- Use: raises and lowers a cutting torch when a finger knob turns a pinion.
- Datum: torch axis, and the pinion's height at mid-travel.
- Seat: a flat on the torch's tube, 13.4 from the axis, usable from -44 to 55. Screws of M2.5 can go into solid metal at -17.6 and at 47 only.
- Pinion: C45 steel, not hardened; module 0.8, 12 teeth, shifted by 0.3. Its axis lies 21.64 from the torch's, and its tips come in to 15.8.
- Travel: 40 each way.
- Holder: a slot 8.2 wide, cut out to 17.7 from the axis, lets the rack through.
- Load: 12 N from the torch and its hoses, and about 60 N when fingers force it against a stop.
- Spatter, grit, no regular oil.

The slot and the flat bound the section: 8 wide and 4 thick fits with 0.1 at each side and 0.3 above the teeth. The strip runs from -44 to 51. Thirty-five tooth gaps reach 42.7 mm each way, past the 40 of travel.

The screws are the difficulty, as the pinion rolls right over the lower one. Each head lies in a 5.5 mm recess, 0.2 under the teeth's roots, which is 0.4 clear of the pinion's tips. The lower screw is centred on a tooth gap, so the teeth on either side keep about 3 mm of their width. The upper one sits beyond the last tooth.

Hard-drawn phosphor bronze runs on a steel pinion without regular oil and doesn't rust. It comes as flat bar, so the rack is only sawn, drilled and milled; the bar's own faces serve as seat and sides.

CAD program (CadQuery, mm):

```python
"""Torch rack. z runs up the torch from the pinion's height at mid-travel; y runs out toward the pinion from the rack's seat, 13.4 from the torch's axis."""

import math
import cadquery as cq

FINE_MODULE = 0.8
FINE_BACKLASH = 0.08
FINE_PITCH = math.pi * FINE_MODULE
TAPER_Z = -44
RACK_W, RACK_T, RACK_FROM, RACK_TO, RACK_GAPS = 8, 4, TAPER_Z, 51, range(-17, 18)
RACK_SCREWS = (-7 * FINE_PITCH, 47)  # where the torch is solid behind its flat; the lower one lies in a gap, with 3 of the teeth's width beside it
RACK_SCREW_D = 2.5
RACK_SCREW_HEAD = 4.7
RACK_SCREW_HEAD_T = 1.5
RACK_SINK_D = 5.5
RACK_SCREW_SUNK = 0.2  # the head lies so far under the teeth's roots, and 0.4 clear of the pinion's tips


def tan(angle):
    return math.tan(math.radians(angle))


def rack_gaps(body, gaps, plane, width):
    """Cuts rack teeth: the plane's x is the pitch line, with a gap at its origin, and the teeth point along its y."""
    half = FINE_PITCH / 4 + FINE_BACKLASH / 2
    flank = [(half + v * tan(20), v) for v in (-1.25 * FINE_MODULE, 1.2 * FINE_MODULE)]
    gap = [*flank, *((-u, v) for u, v in reversed(flank)), flank[0]]
    teeth = cq.Sketch().push([(k * FINE_PITCH, 0) for k in gaps]).polygon(gap)
    return body.cut(cq.Workplane(plane).placeSketch(teeth).extrude(width / 2, both=True))


RACK_CLEAR_D = RACK_SCREW_D + 0.2
RACK_SCREW_TOP = RACK_T - 2.25 * FINE_MODULE - RACK_SCREW_SUNK
RACK_SEAT_D = RACK_SCREW_HEAD + 0.2  # where the cone leaves the floor of the head's room
RACK_LAND = RACK_SCREW_TOP - RACK_SCREW_HEAD_T + (RACK_SEAT_D - RACK_SCREW_D) / 2
RACK_HOLES = [(z, 0) for z in RACK_SCREWS]

rack = cq.Workplane(origin=(0, 0, RACK_FROM)).box(RACK_W, RACK_T, RACK_TO - RACK_FROM, centered=(True, False, False))
rack = rack_gaps(rack, RACK_GAPS, cq.Plane(origin=(0, RACK_T - FINE_MODULE, 0), xDir=(0, 0, 1), normal=(-1, 0, 0)), 2 * RACK_W)
rack = (
    rack.copyWorkplane(cq.Workplane("ZX", origin=(0, RACK_T, 0)))
    .pushPoints(RACK_HOLES)
    .hole(RACK_SINK_D, RACK_T - RACK_LAND)
    .copyWorkplane(cq.Workplane("ZX", origin=(0, RACK_LAND, 0)))
    .pushPoints(RACK_HOLES)
    .cskHole(RACK_CLEAR_D, RACK_SEAT_D, 90)
)

result = rack
```
